- Closes the service opening under a vacuum pump, through which the rotor is balanced and the wiring reached.
- Seat, measured inward from the pump's underside: a recess 122 across and 4 deep, then a step 100.4 across down to 5.5, then a 94 bore.
- Seal: O-ring 95 × 2 in that step, to be squeezed about 25%.
- Fixing: four M4 threads on a 110 circle in the recess floor.
- The pump may stand on this face, so nothing may stick out.
- Load: air pressure from outside, about 800 N over the seal; fore-vacuum inside.
- 1,000 a year.

Air pressure pushes the cover onto its seat, so the screws only have to squeeze the O-ring. Four countersunk M4 do that and stay flush.

I turn it from 6061 as a 121.8 disc, 4 thick, with a 95 boss on the inside. The boss forms the O-ring groove's inner wall, so neither part needs a groove cut into a face. The disc's rim lands on the recess floor, which leaves the 2 mm cord 1.5 mm: 25% squeeze, set by metal and not by torque. The boss ends at 5.3, 0.2 short of the step, so that it cannot hold the rim off.

At 5.3 thick the middle is stiff enough. Taken as freely supported at the seal, it bends at 1.25 · 0.101 · 50² / 5.3² = 11 MPa.

The part in OpenSCAD (millimetres):

```openscad
// Cover.

$fn = 192;

CLEAR = 4.5;  // M4
SINK = 8.96;  // ISO 10642 head, M4
PLAY = 0.2;
EDGE = 0.5;
SEAL_H = 1.5;
COVER_D = 122;
COVER_T = 4;
COVER_BOSS = 95;
COVER_BOLTS = 110;  // bolt circle diameter
eps = 0.01;

// Through hole going up from z = 0, with a 90 degree countersink at the bottom
module countersunk(clear, sink, depth) {
    translate([0, 0, -eps]) {
        cylinder(h = depth + 2 * eps, d = clear);
        cylinder(h = sink / 2 + eps, r1 = sink / 2 + eps, r2 = 0);
    }
}

module cover() {
    r = (COVER_D - PLAY) / 2;
    boss_r = COVER_BOSS / 2;
    boss_top = COVER_T + SEAL_H - PLAY;

    difference() {
        rotate_extrude()
            polygon([
                [0, 0],
                [r - EDGE, 0],
                [r, EDGE],
                [r, COVER_T - EDGE],
                [r - EDGE, COVER_T],
                [boss_r, COVER_T],
                [boss_r, boss_top],
                [0, boss_top]
            ]);

        for (a = [45 : 90 : 315])
            rotate([0, 0, a])
                translate([COVER_BOLTS / 2, 0, 0])
                    countersunk(CLEAR, SINK, COVER_T);
    }
}

cover();
```
